A scrubbing robot carries its water in the middle of its frame. Datum: the steel floor's top face, midway between two locating holes; x to the robot's left, y to the rear, in mm.
- At least 8 L below the filler's lip.
- Room: x ±188, but screws and nuts stand up to 5 in from both sides, and on the left a cable runs past at x 175 to 179, 160 to 180 up; y from −78 to +77.5; 247 high to the plate above. Foam strips, 7 thick, line floor and plate.
- Locating holes at x ±112: one 31 round, one a slot 38 × 31. Water leaves there, on the right by a fitting for an 8 hole, on the left by a drain for a 12 hole.
- Filler behind the left door: mouth centred at x 165, 215 up, facing 45 degrees up and out, for a can or hose; a push-on cap grips 45 outside. The side plate is notched 56 wide there.
- An 8 vent on top.
- Water with detergent.
- 1,000 a year, with a cheap tool.

A closed vessel with a neck and two feet, at 1,000 a year and with little money for tools, suits rotational moulding. It gives one hollow body without a weld that could leak. HDPE moulds well this way. Detergent doesn't dissolve it, but can crack it under stress, so the grade must be one with high stress-crack resistance. The wall is 3.5 mm.

The body is 354 mm wide, 150 deep and 237 high. That leaves 5 mm above and below, so the 7 mm foam is squeezed and holds the tank still. Below the neck's lip it holds about 347 × 143 × 194 mm = 9.6 L, a little less after its corners.

Two 30 mm feet drop into the floor's holes and locate it. They are also the lowest points, so outlet and drain empty it almost fully.

The neck has a 35 mm bore and stands on a 45 degree bevel, so a can can pour from the side. The sides, top and bottom taper by 1.4 mm from the parting line at mid-depth to the front and rear ends. Edges are well rounded, so powder reaches them evenly. All openings are drilled afterwards.

The part in FreeCAD (millimetres):

```python
"""Clean tank. z = 0 is the ground; the brief's datum, on top of the steel floor (the deck), lies at (0, 2, 222)."""

import math
import FreeCAD as App
import Part
from FreeCAD import Vector

X, Y, Z = Vector(1, 0, 0), Vector(0, 1, 0), Vector(0, 0, 1)
SIDES = (-1, 1)
DECK_Z, DECK_TOP = 220, 222
TOP_Z = 469


def frontal(y):
    """Placement of a profile in x and z that looks to the front."""
    return App.Placement(Vector(0, y, 0), App.Rotation(X, 90))


def outline(corners, inset=0, y=0):
    """Frontal wire at y of a polygon of (u, v) or (u, v, corner radius); inset moves all edges inward, or each by its own amount."""
    spots, n = [Vector(c[0], c[1], 0) for c in corners], len(corners)
    hand = math.copysign(1, sum(spots[k - 1].cross(spots[k]).z for k in range(n)))
    insets = inset if isinstance(inset, list) else [inset] * n
    ways = [(spots[(k + 1) % n] - spots[k]).normalize() for k in range(n)]
    turns = []
    for k, corner in enumerate(corners):
        a, b, da, db = ways[k - 1], ways[k], insets[k - 1] * hand, insets[k] * hand
        sine = a.cross(b).z
        tip = spots[k] + ((b * da - a * db) * (1 / sine) if abs(sine) > 1e-9 else Z.cross(a) * da)
        if len(corner) < 3 or not corner[2]:
            turns.append([tip])
            continue
        radius, half = max(corner[2] - math.copysign(1, sine) * (da + db) / 2, 0.5), math.atan2(abs(sine), a.dot(b)) / 2
        run = radius * math.tan(half)
        turns.append([tip - a * run, tip + (b - a).normalize() * (radius * (1 / math.cos(half) - 1)), tip + b * run])
    edges = []
    for before, turn in zip(turns[-1:] + turns, turns):
        if (turn[0] - before[-1]).Length > 1e-6:
            edges.append(Part.makeLine(before[-1], turn[0]))
        if len(turn) == 3:
            edges.append(Part.Arc(*turn).toShape())
    return Part.Wire(edges).transformed(frontal(y).toMatrix())


TANK_X, TANK_Y, TANK_Z, TANK_FOOT_X = (-182, 172), (-73, 77), (DECK_TOP + 5, TOP_Z - 5), 112
TANK_MID = sum(TANK_Y) / 2
FILLER = Vector(165, TANK_MID, 437)
FILLER_WAY = (X + Z).normalize()
TANK_WALL = 3.5
NECK_D, NECK_BORE, NECK_LENGTH = 45, 35, 20
TANK_FOOT_Z, VENT_SPOT = DECK_Z - 3, Vector(0, TANK_MID, TANK_Z[1])
TANK_HOLES = [
    (FILLER, -FILLER_WAY, NECK_BORE),  # neck
    (Vector(-TANK_FOOT_X, TANK_MID, TANK_FOOT_Z), Z, 8),  # outlet
    (Vector(TANK_FOOT_X, TANK_MID, TANK_FOOT_Z), Z, 12),  # drain
    (VENT_SPOT, -Z, 8),  # vent
]


def stub(d, length, inset):
    """A round foot or neck, flared into the tank's wall."""
    profile = outline([(0, 0), (d / 2, 0, 4.5), (d / 2, length - 3, 4), (d / 2 + 12, length + 9), (d / 2 + 12, length + 20), (0, length + 20)], [inset] * 5 + [0])
    return Part.Face(profile).revolve(Vector(0, 0, 0), Z, 360)


def clean_tank_form(inset):
    """Its two feet locate it in the deck, and are the sumps of outlet and drain. The neck stands on a bevel behind the left door, and takes a can's spout or a hose."""
    half, (x0, x1), (z0, z1), root = (TANK_Y[1] - TANK_Y[0]) / 2 - inset, TANK_X, TANK_Z, FILLER - FILLER_WAY * NECK_LENGTH
    side = [(x0, z0, 16), (x1, z0, 16), (x1, root.x + root.z - x1, 16), (root.x + root.z - z1, z1, 16), (x0, z1, 16)]
    sections = [outline(side, inset + by, TANK_MID + y) for y, by in ((-half, 1.4), (0, 0), (half, 1.4))]
    form = Part.makeLoft(sections, True, True)
    form = form.makeFillet(9 - inset, [e for e in form.Edges if abs(abs(e.CenterOfMass.y - TANK_MID) - half) < 0.01])
    feet = [stub(30, TANK_Z[0] - TANK_FOOT_Z, inset).translated(Vector(s * TANK_FOOT_X, TANK_MID, TANK_FOOT_Z)) for s in SIDES]
    form = form.fuse(feet).removeSplitter()
    neck_place = App.Placement(FILLER, App.Rotation(Y, 45) * App.Rotation(X, 180))
    neck = stub(NECK_D, NECK_LENGTH, inset).transformed(neck_place.toMatrix())
    return form.fuse(neck).removeSplitter()


part = clean_tank_form(0).cut(clean_tank_form(TANK_WALL))
for spot, way, d in TANK_HOLES:
    part = part.cut(Part.makeCylinder(d / 2, 6, spot, way))

result = part.removeSplitter()
Part.show(result)
```
